An automatic drain in the floor of a clear plastic filter bowl needs a fixed seat and guide for its plunger. Depths in mm below the bowl's inner floor.
- Bowl: a 13.6 recess, 1.2 deep, for a 10x1.5 O-ring; 10.2 hole to 4; M10x1 thread from 4 to 14.5.
- Plunger: lands 2 above the floor with a rim 12 across and an O-ring lying between 6.4 and 9.4. Its 6.4 skirt reaches down to 5.7.
- Spring under the skirt: 4.9 bore, 5.7 outside, standing at 12.5.
- The plunger's 3 mm stem, with a 4.6 collar, is put through from above. In use the collar stays between 18 and 21.5. Water must run out beside it.
- Drain knob: M10x1, needs 5 of thread below the bowl; its floor rises to 20.5.
- Bowl pressure up to 16 bar; water with dirt and traces of oil, 5 to 45 °C.
- 20,000 a year, tightened with a key.

The plunger's O-ring needs a smooth, flat seat that stays so in dirty water. Brass turned from bar gives that without rusting; the seat is faced in a second set-up. The sleeve is nickel-plated.

Its head is 15 mm wide. It covers the bowl's 13.6 mm recess by 0.7 mm all round, so it closes the O-ring's room and lands on the floor. The 2 mm thickness puts the seat at the plunger's height. Pressure then pushes the head onto the floor and doesn't pull on the plastic thread.

The 6.8 mm bore gives the skirt 0.4 mm of play. At 12.5 mm below the floor it narrows to a broached hexagon, 5 mm across flats. This takes the key, carries the spring on the six ledges at its flats, and lets the stem's 4.6 mm collar through. Beside the 3 mm stem it leaves 21.7 - 7.1 = 14.6 mm² for the water. It ends 17 mm below the floor, where the bore widens to 6.8 mm again, so the collar never stands in it in use.

The thread ends 19.5 mm below the floor, 1 mm short of the knob's floor at its highest.

The part in build123d (millimetres):

```python
"""Drain sleeve. Heights count upwards from a level 92.5 above the bowl's inner floor."""

from build123d import *

FLOOR_Z = -92.5
DRAIN_THREAD, SLEEVE_HEAD_D, SLEEVE_HEAD_T = (10, 1), 15, 2
SLEEVE_END_Z = -112
SLEEVE_BORE = 6.8
SLEEVE_STEP_Z = -105
SLEEVE_KEY = 5
SLEEVE_KEY_Z = -109.5
DRAIN_SEAT_Z = FLOOR_Z + SLEEVE_HEAD_T
CUT = Mode.SUBTRACT


def turned(*outline, mode=Mode.ADD, at=Location()):
    """Revolves corners (diameter, z) or (diameter, z, radius) about the z axis of at."""
    with BuildSketch() as section:
        Polygon(*[(d / 2, z) for d, z, *_ in outline], align=None)
        for d, z, radius in (corner for corner in outline if len(corner) == 3):
            fillet(section.vertices().sort_by_distance((d / 2, z, 0))[0], radius)
    return revolve(at * (Plane.XZ * section.sketch), Axis.Z.located(at), mode=mode)


d = DRAIN_THREAD[0]
with BuildPart() as sleeve:
    turned((SLEEVE_BORE, DRAIN_SEAT_Z), (SLEEVE_HEAD_D, DRAIN_SEAT_Z), (SLEEVE_HEAD_D, FLOOR_Z), (d, FLOOR_Z), (d, SLEEVE_END_Z + 0.6), (d - 1.2, SLEEVE_END_Z),
           (SLEEVE_BORE, SLEEVE_END_Z), (SLEEVE_BORE, SLEEVE_KEY_Z), (0, SLEEVE_KEY_Z), (0, SLEEVE_STEP_Z), (SLEEVE_BORE, SLEEVE_STEP_Z))
    chamfer(sleeve.edges().group_by(Axis.Z)[-1].sort_by(SortBy.LENGTH)[-1], 0.4)
    with BuildSketch(Plane.XY.offset(SLEEVE_END_Z)):  # takes the key, seats the spring, and lets the water by the stem
        RegularPolygon(SLEEVE_KEY / 2, 6, major_radius=False)
    extrude(amount=SLEEVE_STEP_Z - SLEEVE_END_Z, mode=CUT)

result = sleeve.part
```
